Inside the round belly of a table-top meter, one piece must hold the battery cell and the main board. Datum: belly axis at the floor; y back, z up, mm.

- Cell: Ø18.6 × 69, lying across, axis z 29.5, with a 3 thick foam pad at one end.
- Main board: underside z 41, fixings (±27, ±16). Two foam pads under it, 3 thick, press the cell down. Two lights under it at (±16, -19) must shine down into the belly.
- Belly wall, inside: radius 45.6 about z 38, y scaled 0.76. Screw tubes lie below z 18.2.
- Side rails beyond x ±40.5, with a gap from z 34.2 to 36.2. The upper rails lie only in front of y 0.
- Back shell: ledges 10 wide from y 26 to 29, gap z 34.3 to 36.1; fixing faces at (±39.7, 3, 40.5), with screws from the front.
- A 50 N push forward on the board's back edge, 14.5 off centre.
- The cell must lift out upward for replacement.
- 5,000 a year.

Everything hangs on one flat deck, 1.6 mm thick, from z 34.4 to 36. That leaves 0.2 mm in the side rails and 0.1 between the ledges. It is moulded in white ABS, which throws light back into the belly, and opens straight up and down.

The cell lies in a round-bottomed trough, 19.5 by 71.3 mm. The spare length squeezes the end pad, so the cell can't slide. The trough ends at z 18.6, clear of the tubes below.

Four bosses, 5 mm high, lift the board over the cell. Two notches in the deck's front edge let the lower lights through.

Two forks, 7.4 wide and 2 thick, meet the back shell's fixing faces. Their slots are open upward, so the mould needs no side core. A 50 N push on the board pulls at the nearer screw with 50 × 54.2 / 79.4 = 34 N.

The part in CadQuery (millimetres):

```python
"""Carrier."""

import math
import cadquery as cq

WALL = 2
THIN_WALL = 1.6
DRAFT, RIB_DRAFT = 1, 0.5
PLAY = 0.15
ABS_PILOT_D, CLEAR_D, LEAD_IN = 2.1, 2.8, 0.3
BOSS_D = 5.5
BELLY_R = 48
BELLY_DEPTH = 0.76
BELLY_WALL = 2.4  # 1.8 at the front and back
CELL_D = 18.6
CELL_Z = 29.5
BAY_W = 19.5
BAY_L = 71.3
DECK_Z, DECK_EAR, DECK_CORNER, DECK_NOSE, DECK_TAIL = 34.4, (44, 8), (31, 20.5), 3, 5
CARRIER_SCREWS, FORK_W = [(-39.7, 3, 40.5), (39.7, 3, 40.5)], 7.4  # draw two forks on the deck against the back shell
LIGHT_NOTCH = (12, 15)  # lets the lower LEDs shine through the deck
MAIN_Z = 41
MAIN_SCREWS = [(x, y) for x in (-27, 27) for y in (-16, 16)]
PANEL_Y = 31


def tan(angle):
    return math.tan(math.radians(angle))


PANEL_INSIDE = PANEL_Y - WALL
UNDER_LEDS_AT = [(16, -19, 0), (-16, -19, 0)]  # under the main board, for the belly and the feet


def turned(profile, at):
    """A round feature straight down from at; profile lists diameter and distance."""
    points = [(0, -profile[0][1]), *((d / 2, -z) for d, z in profile), (0, -profile[-1][1])]
    return cq.Workplane("XZ", origin=at).polyline(points).close().revolve(360, (0, 0), (0, 1))


def flare(length):
    return 2 * length * tan(RIB_DRAFT)


def boss(at, length, d=BOSS_D):
    """A post from its tip at toward its root."""
    return turned([(d, 0), (d + flare(length), length)], at)


def pilot_hole(at, depth, d=ABS_PILOT_D):
    return turned([(d + 2 * LEAD_IN, 0), (d, LEAD_IN), (d - flare(depth), depth)], at)


def cell_bay(more):
    """The cell's trough, from the top of the deck down."""
    top = DECK_Z + THIN_WALL
    depth = top - CELL_Z + CELL_D / 2 + more
    length = BAY_L + 2 * more + flare(depth)
    width = BAY_W + 2 * more + flare(depth)
    narrowing = 2 * depth * tan(DRAFT)
    return (
        cq.Workplane("XY", origin=(0, 0, top))
        .rect(length, width)
        .workplane(offset=-depth)
        .rect(length - narrowing, width - narrowing)
        .loft(ruled=True)
        .faces("<Z")
        .edges("|X")
        .fillet(CELL_D / 2 + more)
    )


def carrier_fork(at):
    """Stands on the deck in front of the boss at; its slot is open upward, as the mould opens."""
    x, y, z = at
    root, top = DECK_Z + THIN_WALL / 2, z + BOSS_D / 2
    fork = (
        cq.Workplane("XY", origin=(x, y - WALL / 2, root))
        .rect(FORK_W + flare(z - root), WALL + flare(z - root))
        .workplane(offset=top - root)
        .rect(FORK_W + flare(z - top), WALL + flare(z - top))
        .loft(ruled=True)
    )
    r = CLEAR_D / 2
    mouth = r + flare(BOSS_D) / 2
    slot = (
        cq.Workplane("XZ", origin=(x, 0, z))
        .moveTo(-r, 0)
        .threePointArc((0, -r), (r, 0))
        .lineTo(mouth, BOSS_D)
        .lineTo(-mouth, BOSS_D)
        .close()
        .extrude(FORK_W, both=True)
    )
    return fork.cut(slot)


def make_carrier():
    nose, tail = -(BELLY_R - BELLY_WALL) * BELLY_DEPTH + 2 * PLAY, PANEL_INSIDE - PLAY
    (ear_x, ear_y), (corner_x, corner_y) = DECK_EAR, DECK_CORNER
    half = [(DECK_NOSE, nose), (DECK_NOSE + 2, -corner_y), (corner_x, -corner_y), (ear_x, -ear_y), (ear_x, ear_y), (corner_x, corner_y), (DECK_TAIL + 2, corner_y), (DECK_TAIL, tail)]
    deck = (
        cq.Sketch()
        .polygon([*half, *[(-x, y) for x, y in half[::-1]], half[0]])
        .push([(x, -corner_y) for x, _, _ in UNDER_LEDS_AT])
        .rect(*LIGHT_NOTCH, mode="s")
        .reset()
        .vertices()
        .fillet(1)
    )
    carrier = cq.Workplane("XY", origin=(0, 0, DECK_Z)).placeSketch(deck).extrude(THIN_WALL)
    carrier = carrier.union(cell_bay(THIN_WALL)).cut(cell_bay(0))
    for at in CARRIER_SCREWS:
        carrier = carrier.union(carrier_fork(at))
    for x, y in MAIN_SCREWS:
        carrier = carrier.union(boss((x, y, MAIN_Z), MAIN_Z - DECK_Z - THIN_WALL / 2))
        carrier = carrier.cut(pilot_hole((x, y, MAIN_Z), MAIN_Z - DECK_Z))
    return carrier


result = make_carrier()
```
